- Upper half of a worm gearbox in a floor robot. It also carries two belt pulleys.
- Datum: the upright 2 mm output shaft, at the joint with the lower half; u along the motor, v across.
- Motor: 25 x 20 x 15 mm, axis in the joint plane at v 10.5, front face at u 9.5. Bosses: 6 mm front, 10 mm rear. Terminals at the rear.
- Inside: 16 mm worm wheel on the shaft, its hub 3.35 high; 7 mm worm on the motor's axis, reaching u −3.6.
- Shaft: 250 rpm, side load up to 6 N.
- Above: two meshing pulleys, undersides at 6.35. One is pressed on the shaft. The other turns freely, 11.5 mm away at 128° from u towards v; it has a 4.3 mm bore and its top at 12.25.
- Screws, 2 mm with 3.8 mm heads, into the lower half at (13, −3.4) and (13, 24.4).
- 200,000 a year.

This cover is also a bearing, and that settles the material. Acetal runs on greased steel without a bush. Even if the shaft's 2.2 mm bore took all 6 N on about 1.4 mm of length, the pressure would be 6/(2 × 1.4) = 2.1 MPa, at under 0.03 m/s.

Two joined boxes with 1.2 mm walls follow the gears and the motor, and the motor's box is higher. Half-round seats take the motor's bosses, and a rear window lets the terminals out.

One screw stands 1 mm further out than the brief has it. At (13, −3.4) its 3.8 mm head would reach u 11.1, but the gear box's wall stands out to u 11.7, so the head would catch the wall by 0.6 mm and couldn't seat on its ear. This ear and its hole are therefore at u 14, which leaves a gap of 0.4 mm. The corner between the two boxes is then 3.4 mm from the screw's axis. An ear of 6.6 mm would stop 0.1 mm short of it and leave a needle-thin hole that can't be moulded, so both ears are 7.2 mm across. The lower half's designer is asked to move the screw's boss and pilot hole from u 13 to u 14 too, before the tools are cut, to keep the boss joined to the gear box's wall there, and to fill the corner between the boss and the two boxes.

Pads of 6.4 mm stand under both pulleys and end at 6.1, 0.25 mm below them. A post of 4.05 mm carries the free pulley. It ends at 12.4, just above the pulley, so a screw and washer on top retain it without pinching. Its pilot hole is 1.6 mm.

Injection moulding forms the bearing, pads and post in one piece, which keeps the 11.5 mm gear centres in a single tool. Everything draws along the shaft from the joint plane.

CAD program (FreeCAD, mm):

```python
"""Gear cover. The origin is on the shaft's axis, 36.15 below the joint plane; z is up, and u lies 52 degrees from x towards y."""

import math
import FreeCAD as App
import Part
from FreeCAD import Vector

THIN = 1.2
LEAD_IN = 0.3
PILOT = 1.6
CLEAR = 2.3
TURRET = (0, 78)
Z_CASE = 22.2
NECK_L = 11.4
END_PLAY = 0.25
RUN_D = 2.2
COLLAR_T = 0.8
MODULE = 0.5
WORM_WHEEL_TEETH = 30
PULLEY_TEETH = 23
WORM_WHEEL_W = 3
WORM_PITCH_D = 6
WORM_OFFSET = (WORM_PITCH_D + MODULE * WORM_WHEEL_TEETH) / 2
MOTOR_ANGLE = 52
MOTOR_FACE = 9.5
MOTOR_W, MOTOR_H, MOTOR_L = 20, 15, 25  # 130 size motor
Z_NECK = Z_CASE + NECK_L
Z_COLLAR = Z_NECK + END_PLAY + COLLAR_T
Z_MOTOR = Z_COLLAR + WORM_WHEEL_W / 2
Z_GEAR_ROOF = 41.7
Z_PULLEY_GEAR = 42.5
Z_PULLEY_TOP = 48.4
COVER_SCREWS = ((14, -3.4), (13, 24.4))  # along and across the motor; at 13 the first one's head would catch the gear box's wall
IDLER, Z_IDLER_POST = (TURRET[0] - MODULE * PULLEY_TEETH, TURRET[1]), Z_PULLEY_TOP + 0.15

Z_AXIS = Vector(0, 0, 1)


def lean(height, angle):
    return abs(height) * math.tan(math.radians(angle))


def post(d, z0, z1, angle):
    """A post or core pin, d across at z0 and narrowing toward z1."""
    way = Vector(0, 0, math.copysign(1, z1 - z0))
    return Part.makeCone(d / 2, d / 2 - lean(z1 - z0, angle), abs(z1 - z0), Vector(0, 0, z0), way)


def rod(d, z0, z1):
    return Part.makeCylinder(d / 2, z1 - z0, Vector(0, 0, z0))


def lead_in(d, z, way):
    """The chamfer at the mouth of a bore that runs from z, up (1) or down (-1)."""
    return Part.makeCone(d / 2 + LEAD_IN, d / 2 - LEAD_IN, 2 * LEAD_IN, Vector(0, 0, z), Vector(0, 0, way))


def prism(points, way):
    return Part.Face(Part.makePolygon(points + points[:1])).extrude(way)


def block(xs, ys, z0, z1, angle, corner):
    """A block with rounded corners, xs by ys at z0, drawn to z1 and narrowing on the way."""
    (low, r_low), (high, r_high) = sorted([(z0, corner), (z1, corner - lean(z1 - z0, angle))])
    # the centres of the corners
    x0, x1 = xs[0] + corner, xs[1] - corner
    y0, y1 = ys[0] + corner, ys[1] - corner
    along = prism([Vector(x0 - r_low, y0, low), Vector(x1 + r_low, y0, low),
                   Vector(x1 + r_high, y0, high), Vector(x0 - r_high, y0, high)], Vector(0, y1 - y0, 0))
    across = prism([Vector(x0, y0 - r_low, low), Vector(x0, y1 + r_low, low),
                    Vector(x0, y1 + r_high, high), Vector(x0, y0 - r_high, high)], Vector(x1 - x0, 0, 0))
    corners = []
    for x, y, turn in ((x1, y1, 0), (x0, y1, 90), (x0, y0, 180), (x1, y0, 270)):
        quarter = Part.makeCone(r_low, r_high, high - low, Vector(x, y, low), Z_AXIS, 90)
        corners.append(quarter.rotated(Vector(x, y, 0), Z_AXIS, turn))
    return along.multiFuse([across] + corners).removeSplitter()


def span(width, middle=0):
    return middle - width / 2, middle + width / 2


def along_x(solid, at=(0, 0, 0)):
    return solid.rotated(Vector(0, 0, 0), Vector(0, 1, 0), 90).translated(Vector(*at))


def on_motor(solid):
    """From the motor's frame (x along it, y across) into the gearbox's."""
    return solid.rotated(Vector(0, 0, 0), Z_AXIS, MOTOR_ANGLE)


def cover_screws(d):
    return [on_motor(rod(d, Z_MOTOR, Z_MOTOR + 1.4).translated(Vector(u, v, 0))) for u, v in COVER_SCREWS]


def gear_room(grow, z0, z1):
    return on_motor(block(span(20 + 2 * grow, 0.5), span(25 + 2 * grow, 3), z0, z1, 1, 3 + grow))


def motor_room(grow, z0, z1):
    return on_motor(block(span(MOTOR_L + 0.4 + 2 * grow, MOTOR_FACE + MOTOR_L / 2), span(MOTOR_W + 0.4 + 2 * grow, WORM_OFFSET), z0, z1, 1, 0.4 + grow))


def motor_bearing(d, u0, u1):
    return on_motor(along_x(rod(d, u0, u1), (0, WORM_OFFSET, Z_MOTOR)))


def motor_ways(z0, z1):
    """Seats for the motor's two bosses, and a window for its terminals."""
    rear = MOTOR_FACE + MOTOR_L
    window = Part.makeBox(4, 16, z1 - z0, Vector(rear - 1, WORM_OFFSET - 8, z0))
    return [motor_bearing(6.15, MOTOR_FACE - 3, MOTOR_FACE + 1), motor_bearing(10.2, rear - 1, rear + 3), on_motor(window)]


ceiling, motor_top = Z_GEAR_ROOF - THIN, Z_MOTOR + MOTOR_H / 2
idler = Vector(IDLER[0] - TURRET[0], 0, 0)

cover = gear_room(THIN, Z_MOTOR, Z_GEAR_ROOF).fuse(motor_room(THIN, Z_MOTOR, motor_top + THIN)).removeSplitter()
cover = cover.multiFuse(cover_screws(7.2)).removeSplitter()  # wide enough to fill the corner between the two boxes
cover = cover.cut(gear_room(0, Z_MOTOR, ceiling).cut(motor_room(THIN, ceiling, Z_MOTOR)))
for room in [motor_room(0, Z_MOTOR, motor_top)] + motor_ways(Z_MOTOR, Z_MOTOR + 1.5):
    cover = cover.cut(room)

boss = rod(6.4, Z_GEAR_ROOF, Z_PULLEY_GEAR - END_PLAY)
cover = cover.multiFuse([boss, boss.translated(idler)]).removeSplitter()
cover = cover.fuse(post(4.05, Z_GEAR_ROOF, Z_IDLER_POST, 0.5).translated(idler)).removeSplitter()
cover = cover.cut(post(PILOT, Z_IDLER_POST, Z_GEAR_ROOF - 0.2, 0.5).translated(idler))

for bore in [rod(RUN_D, ceiling, Z_PULLEY_GEAR), lead_in(RUN_D, ceiling, 1)] + cover_screws(CLEAR):
    cover = cover.cut(bore)

result = cover.removeSplitter()
Part.show(result)
```
